At a robot arm's shoulder two round aluminium rims, 164 mm across, face each other 1 mm apart and turn on one another. We need the ring that keeps dust and splashes (IP54) out of that gap. One rim has a groove for it, 157 mm outside diameter, 2.4 mm wide and 2 mm deep; the other is flat from 110 mm diameter outward. The joint swings through 256° in all, at up to 124°/s, and traces of gear grease may reach the ring from inside. It must go in by hand and stay in without adhesive. 1,000 a year.

The ring has to hold itself in a 2.4 mm groove and touch a face that moves at 0.0785 × 2.16 = 0.17 m/s. That is slow enough for a plain rubber lip, and NBR stands the grease. It is pressed in one piece, so there is no joint to leak.

The foot is 2.9 mm wide over a 1 mm band, so the groove squeezes it by 0.5 mm, or 17%. Below that band it narrows to 2.2 mm, which lets it start into the groove by hand.

The lip stands on the inner side of the foot and leans outward, toward the dirt. Free, it is 3.6 mm high from the groove's floor. Groove and gap leave 3 mm, so the flat rim bends it by 0.6 mm. It thins to 0.8 mm at the tip, to bend easily and rub little, and its tip at 156.8 mm diameter stays well inside the 164 mm rim.

The model, in FreeCAD:

```python
"""J2 seal."""

import FreeCAD as App
import Part
from FreeCAD import Vector

GAP = 1  # between two links that turn on each other
SEAL_D = {"J1": 143, "J2": 157, "J3": 125, "J4": 108, "J5": 96}  # outside of each face seal's groove
SEAL_WIDTH, SEAL_DEPTH, SEAL_PRESS, SEAL_SQUEEZE = 2.4, 2, 0.5, 0.6


def turned(profile):
    """A profile of (diameter, z) turned about z."""
    points = [Vector(d / 2, 0, z) for d, z in profile]
    face = Part.Face(Part.makePolygon(points + points[:1]))
    return face.revolve(Vector(0, 0, 0), Vector(0, 0, 1), 360)


name = "J2"

d, inner, lip = SEAL_D[name], SEAL_D[name] - 2 * SEAL_WIDTH, SEAL_DEPTH + GAP + SEAL_SQUEEZE
seal = turned([
    (inner + 0.2, 0),
    (d - 0.2, 0),
    (d + SEAL_PRESS, 0.4),
    (d + SEAL_PRESS, 1.4),
    (inner + 2.8, 1.4),
    (inner + 2.8, 1.8),
    (d - 0.2, lip),
    (d - 1.8, lip),
    (inner - SEAL_PRESS, 1.4),
    (inner - SEAL_PRESS, 0.4),
])

result = seal
Part.show(result)
```
